Inside a robot's elbow a 14 mm bundle of cables must be held upright at two places, by one and the same part: 800 a year.

Datum at each place is the mounting face, z away from it. The bundle's axis stands at about x = −9, y = 0, and a cable tie is to hold it about 86 mm above the face. Two M5 threads wait at x = −28 and −41, y = 0, and are reached from above. Toward positive x the room belongs to the cables.

When the robot jerks, the bundle pulls sideways with up to 10 N. It should not move more than a couple of millimetres. The inside is dry apart from a little grease, and nothing sharp may touch the insulation.

A strip with one bend does this: DC01 sheet, 2 mm thick and 16 wide, laser-cut, bent, tumbled to take off the burrs, and blackened.

The leg's face stands at x = −16, where the 14 mm bundle just rests on it. It is 98 mm high, so 12 mm remain above the tie before it could slip off. The foot turns away from the cables and ends at x = −48. Its two 5.5 mm holes leave the screw heads clear of the 2 mm inner bend.

A 10 N pull at 84 mm above the foot bends the leg with 840 N mm. On a section modulus of 10.7 mm³ that is 79 MPa, and the leg gives by 0.9 mm at the tie; the foot's own bending adds some 0.3 mm. Thinner sheet of 1.5 mm would more than double that movement, so 2 mm it is.

The part in CadQuery (millimetres):

```python
"""Cable bracket."""

import cadquery as cq

CLEAR = {3: 3.4, 4: 4.5, 5: 5.5, 6: 6.6, 8: 9, 10: 11, 12: 13.5, 16: 18}
LID_SHEET = 2
BRACKET_SCREWS = [(-28, 0), (-41, 0)]


def bent_strip(face, foot, height, width, sheet, screws):
    bend = 2 * sheet
    return (
        cq.Workplane("XZ")
        .moveTo(foot, 0)
        .lineTo(face - bend, 0)
        .tangentArcPoint((face, bend), relative=False)
        .lineTo(face, height)
        .lineTo(face - sheet, height)
        .lineTo(face - sheet, bend)
        .tangentArcPoint((face - bend, sheet), relative=False)
        .lineTo(foot, sheet)
        .close()
        .extrude(width / 2, both=True)
        .copyWorkplane(cq.Workplane("XY"))
        .pushPoints(screws)
        .circle(CLEAR[5] / 2)
        .cutBlind(sheet)
    )


# bent strip: the leg's face and the foot's end along x, height, width, sheet, screws
result = bent_strip(-16, -48, 98, 16, LID_SHEET, BRACKET_SCREWS)
```
